The right leg of a 1.8 kg walking robot hangs from this bracket. Datum: where the hip's roll and pitch axes cross; x toward the robot's left, so −x is outside, y back, z up, in mm.

- Above: a yaw horn facing down at (0, 21, 29). Round it, 0.2 higher, is a support flange 28 across that takes bending.
- Behind: the roll horn, facing back at y = 50.
- In front: the roll axis's ball bearing, 8 across, y = −14.8 to −18.8, flange outermost, fitted last from outside.
- Both horns are 20 across, with a 7.9 pilot and four M2 threads on a 14 circle at 45°.

The leg spreads 60° outward. The thigh's outer ear, x = −26.5 to −28 and rounded to 10.5 about the pitch axis, then rises to z = 29.5 at x = −4 to −5.

The roll servo gives 0.56 N m in a side kick and 2.1 N m at stall. 200 a year.

Roll torque enters at the rear ear and leaves at the yaw horn, so the web between them is twisted. That decides the shape.

The bracket is a two-bend fork in 1.5 mm aluminium 5052-H32, laser cut. Behind the yaw horn the web has no opening, and reaches 13 mm to the outside and 10.5 mm to the inside. Over that 23.5 mm a side kick gives 3 × 560 / (23.5 × 1.5²) = 32 MPa of shear. A stall gives 119 MPa, just over the alloy's yield in shear of about 110, so a hard jam has to be tested.

Round the yaw horn the web widens into a 28 mm disc, to lean on the support flange under load.

Farther forward the web carries much less, as the front ear only holds a bearing. There I cut a notch from the outer edge to x = −3.25, between y = −9 and 9. The thigh's ear rises through it when the leg spreads.

The bearing's seat is reamed to 8 mm, and the ear floats on it.

CAD program (build123d, mm):

```python
"""Hip bracket right."""

import math
from build123d import *

THIN, THICK = 1.2, 1.5  # holders and body; forks and feet. The inside bend radius is one thickness
M2_CLEAR = 2.2
LEAD_IN = 0.3
MID = 10.5  # from the shaft to the middle of the case
HORN_FACE = 14
HORN_CIRCLE = 14
HORN_HOLES = [(HORN_CIRCLE / 2 * math.cos(a), HORN_CIRCLE / 2 * math.sin(a)) for a in map(math.radians, range(45, 360, 90))]
HOLDER_W = 21
HOLDER_H = 23
CROSS_HALF = 13
BEARING_D = 8
BEARING_SEAT = BEARING_D  # reamed H7, for a bearing or a horn's pilot; the ear floats on the outer ring, so that a fork's width puts no load on the shaft
PIVOT_L = 3  # standoff that carries the bearing's inner ring
FORK_PLAY = 0.9  # between that standoff and the ear: a fork slides on over the horn's pilot with 0.4 to spare
EAR_GAP = PIVOT_L - THIN + FORK_PLAY  # from a holder to the ear that carries the bearing
PIVOT_LOBE = 7
HORN_LOBE = 10
ROLL_FRONT = -CROSS_HALF - EAR_GAP - THICK  # outer faces of the hip and foot brackets
ROLL_REAR = CROSS_HALF + HOLDER_H + HORN_FACE + THICK
PLATE_HALF = 14
BUSH_FLANGE_D = 2 * PLATE_HALF
HIP_DROP = 29
YAW_Y = 2 * MID
HIP_WEB_OUT = 13  # behind the yaw horn the roll servo's torque twists the hip bracket's web, so it is whole there, and wider on the outside
HIGH = (Align.CENTER, Align.CENTER, Align.MAX)


def across(y):
    """The upright plane at y, with x and z as its axes; it is extruded toward -y."""
    return Plane.XZ.offset(-y)


def strip(corners, t):
    """Section of a folded strip. The corners lie on one face, and the other face is t to their left."""
    points = [Vector(p) for p in corners]
    ways = [(b - a).normalized() for a, b in zip(points, points[1:])]
    lefts = [Vector(-w.Y, w.X) for w in ways]
    others = [p + (a + b) * (t / (1 + a.dot(b))) for p, a, b in zip(points, lefts[:1] + lefts, lefts + lefts[-1:])]
    face = Face(Wire.make_polygon(points + others[::-1]))
    for point, other, a, b in zip(points[1:], others[1:], ways, ways[1:]):
        for corner, radius in zip((point, other), (2 * t, t) if a.cross(b).Z > 0 else (t, 2 * t)):
            face = face.fillet_2d(radius, [face.vertices().sort_by_distance(corner)[0]])
    return face


def outline(*nodes):
    """A face drawn counter-clockwise through corners (x, y) and round circles (x, y, r); r < 0 is a hollow."""
    centres, radii = [Vector(n[:2]) for n in nodes], [n[2] if len(n) > 2 else 0 for n in nodes]
    rim = lambda k, heading: centres[k] + Vector(math.sin(heading), -math.cos(heading)) * radii[k]
    spans = [centres[k] - centres[k - 1] for k in range(len(nodes))]
    headings = [math.atan2(d.Y, d.X) + math.asin((radii[k - 1] - radii[k]) / d.length) for k, d in enumerate(spans)]
    edges = []
    for k, (come, go) in enumerate(zip(headings, headings[1:] + headings[:1])):
        edges.append(Edge.make_line(rim(k - 1, come), rim(k, come)))
        if radii[k]:
            turn = (go - come) % math.copysign(math.tau, radii[k])
            edges.append(Edge.make_three_point_arc(rim(k, come), rim(k, come + turn / 2), rim(k, go)))
    return Face(Wire(edges))


def horn_holes(centre):
    """A seat for the horn's pilot, and clearance for its four screws."""
    with BuildSketch() as holes, Locations(centre):
        Circle(BEARING_SEAT / 2)
        with Locations(*HORN_HOLES):
            Circle(M2_CLEAR / 2)
    return holes.sketch


def bearing_seat(face):
    """The hole through an ear, with a lead-in on its outer face, whose z points outward."""
    return face * (Cylinder(BEARING_SEAT / 2, THICK, align=HIGH, mode=Mode.PRIVATE) + Cone(BEARING_SEAT / 2, BEARING_SEAT / 2 + LEAD_IN, LEAD_IN, align=HIGH, mode=Mode.PRIVATE))


def make_hip_bracket():
    """Hangs from the yaw horn, and spans the hip block fore and aft. Its origin is the hip's centre."""
    half, root = HOLDER_W / 2, HIP_DROP - 2 * THICK
    section = [(ROLL_REAR, root - 1), (ROLL_REAR, HIP_DROP), (ROLL_FRONT, HIP_DROP), (ROLL_FRONT, root - 1)]
    front = outline((half, root), (-half, root), (-half, 16), (-3.5, 14.5, -1), (-2.5, 7), (0, 0, PIVOT_LOBE), (half, 13))
    rear = outline((HIP_WEB_OUT, root), (-half, root), (-half, 8), (0, 0, HORN_LOBE), (HIP_WEB_OUT, root - 5))
    with BuildPart() as bracket:
        extrude(Plane.YZ * strip(section, THICK), half, both=True)
        extrude(Plane.YZ * strip([*section[:2], (YAW_Y, HIP_DROP)], THICK), HIP_WEB_OUT, dir=(1, 0, 0))
        extrude(across(ROLL_FRONT) * front, THICK, dir=(0, 1, 0))
        extrude(across(ROLL_REAR) * rear, THICK, dir=(0, -1, 0))
        with BuildSketch(Plane.XY.offset(HIP_DROP)), Locations((0, YAW_Y)):  # lies on the whole of the bush's flange
            Circle(BUSH_FLANGE_D / 2)
        extrude(amount=-THICK)
        add(bearing_seat(across(ROLL_FRONT)), mode=Mode.SUBTRACT)
        extrude(across(ROLL_REAR) * horn_holes((0, 0)), THICK, both=True, mode=Mode.SUBTRACT)
        extrude(Plane.XY.offset(HIP_DROP) * horn_holes((0, YAW_Y)), THICK, both=True, mode=Mode.SUBTRACT)
        with BuildSketch(Plane.XY.offset(HIP_DROP)):
            with Locations((half + 3, 0)):  # room for the thigh's ear when the leg is spread
                RectangleRounded(20.5, 18, 5)
        extrude(amount=-THICK, mode=Mode.SUBTRACT)
    return bracket.part


result = mirror(make_hip_bracket(), Plane.YZ)
```
